Mount for a belt drive that must slide to tension its belt. Gearhead axis x = y = 0; the arm's four posts end at z = 0, with M6 threads at (±21, ±48). The belt runs toward −x.

The gearhead is 60 mm square and stands on top, shaft down: pilot 50 × 3, four M5 on a 70 mm circle at 45°. With its motor it rises about 195 mm above the posts. The belt loads the shaft with up to 1.5 kN, 20 mm below z = 0. To fit the belt the drive must move 3 mm toward −x, and to tighten it 1.5 mm toward +x. The arm has a firm wall at x = −52, y = 48, z = 17 to push against.

Room: a bulkhead at x = 39, side walls at y ±62, and another drive's plate above z = 25 from x = −43 forward. 1,500 a year, indoors.

Steel sheet 5 mm thick, S235, gives the base and the pushing tab in one bent piece. After bending, the pilot bore and screw holes are machined, because the gearhead needs an H7 seat that laser cutting can't give. Zinc plating follows, with the seat masked.

The base runs from x = −45 to 36. At full tension it still clears the bulkhead. Its width of 114 mm takes in the outer screws and stays inside the walls.

Four slots 6.6 mm wide allow exactly the travel asked: 3 mm to slacken and 1.5 to tighten. Once set, four M6 screws hold by friction, about 1.3 kN each, or 5.2 kN against the belt's 1.5.

At the front the sheet turns up into a tab 24 mm high, which passes 1 mm under the neighbouring plate. An M4 thread in it, at y = 48, z = 17, takes a jack screw that bears on the arm's wall and pushes the drive back in small steps.

The model, in FreeCAD:

```python
"""J4 gearhead plate."""

import math
import FreeCAD as App
import Part
from FreeCAD import Vector

CLEAR = {3: 3.4, 4: 4.5, 5: 5.5, 6: 6.6, 8: 9.0}  # ISO 273 medium
LEAD_IN = 0.5


def ring(d, count, start=0, centre=(0, 0)):
    """Points on a bolt circle."""
    turns = [math.radians(start + 360 * k / count) for k in range(count)]
    return [(centre[0] + d / 2 * math.cos(a), centre[1] + d / 2 * math.sin(a)) for a in turns]


def pair(*points):
    """Each point and its twin across the middle plane."""
    return [(x, side * y) for x, y in points for side in (1, -1)]


def corners(x, y, about=0):
    return pair((about + x, y), (about - x, y))


FRAME_60 = {"pilot": 50, "bolts": 70, "screw": 5}
PLATE_T, PLATE_BACK, PLATE_TAB, PLATE_HALF, PLATE_TAB_H = 5, 36, 45, 57, 24
PLATE_SLOTS = (21, 48)
JACK_Y = 48
JACK_H = 17


def slot(start, end, width, height):
    (x1, y), (x2, _) = start, end
    r = width / 2
    a, b = Vector(x1, y - r, 0), Vector(x2, y - r, 0)
    c, d = Vector(x2, y + r, 0), Vector(x1, y + r, 0)
    outline = Part.Wire([
        Part.LineSegment(a, b).toShape(),
        Part.Arc(b, Vector(x2 + r, y, 0), c).toShape(),
        Part.LineSegment(c, d).toShape(),
        Part.Arc(d, Vector(x1 - r, y, 0), a).toShape(),
    ])
    return Part.Face(outline).extrude(Vector(0, 0, height))


def folded(back, tab, tab_h, t, half):
    """Sheet of thickness t with a tab turned up at the front, bent at an inner radius of t."""
    def at(x, z):
        return Vector(x, -half, z)

    bend_x, bend_z = 2 * t - tab, 2 * t
    diagonal = math.sqrt(0.5)

    def on_bend(radius):
        return at(bend_x - radius * diagonal, bend_z - radius * diagonal)

    profile = Part.Wire([
        Part.LineSegment(at(back, 0), at(bend_x, 0)).toShape(),
        Part.Arc(at(bend_x, 0), on_bend(2 * t), at(-tab, bend_z)).toShape(),
        Part.LineSegment(at(-tab, bend_z), at(-tab, tab_h)).toShape(),
        Part.LineSegment(at(-tab, tab_h), at(t - tab, tab_h)).toShape(),
        Part.LineSegment(at(t - tab, tab_h), at(t - tab, bend_z)).toShape(),
        Part.Arc(at(t - tab, bend_z), on_bend(t), at(bend_x, t)).toShape(),
        Part.LineSegment(at(bend_x, t), at(back, t)).toShape(),
        Part.LineSegment(at(back, t), at(back, 0)).toShape(),
    ])
    return Part.Face(profile).extrude(Vector(0, 2 * half, 0))


SMALL_BOLTS = ring(FRAME_60["bolts"], 4, 45)

plate = folded(PLATE_BACK, PLATE_TAB, PLATE_TAB_H, PLATE_T, PLATE_HALF)
for x, y in corners(*PLATE_SLOTS):
    plate = plate.cut(slot((x - 1.5, y), (x + 3, y), CLEAR[6], PLATE_T))

pilot_r = FRAME_60["pilot"] / 2
plate = plate.cut(Part.makeCylinder(pilot_r, PLATE_T))
plate = plate.cut(Part.makeCone(pilot_r, pilot_r + LEAD_IN, LEAD_IN, Vector(0, 0, PLATE_T - LEAD_IN)))

jack_hole = Part.makeCylinder(4 / 2, PLATE_T, Vector(-PLATE_TAB, JACK_Y, JACK_H), Vector(1, 0, 0))
plate = plate.cut(jack_hole)

for x, y in SMALL_BOLTS:
    plate = plate.cut(Part.makeCylinder(CLEAR[FRAME_60["screw"]] / 2, PLATE_T, Vector(x, y, 0)))

result = plate.removeSplitter()
Part.show(result)
```
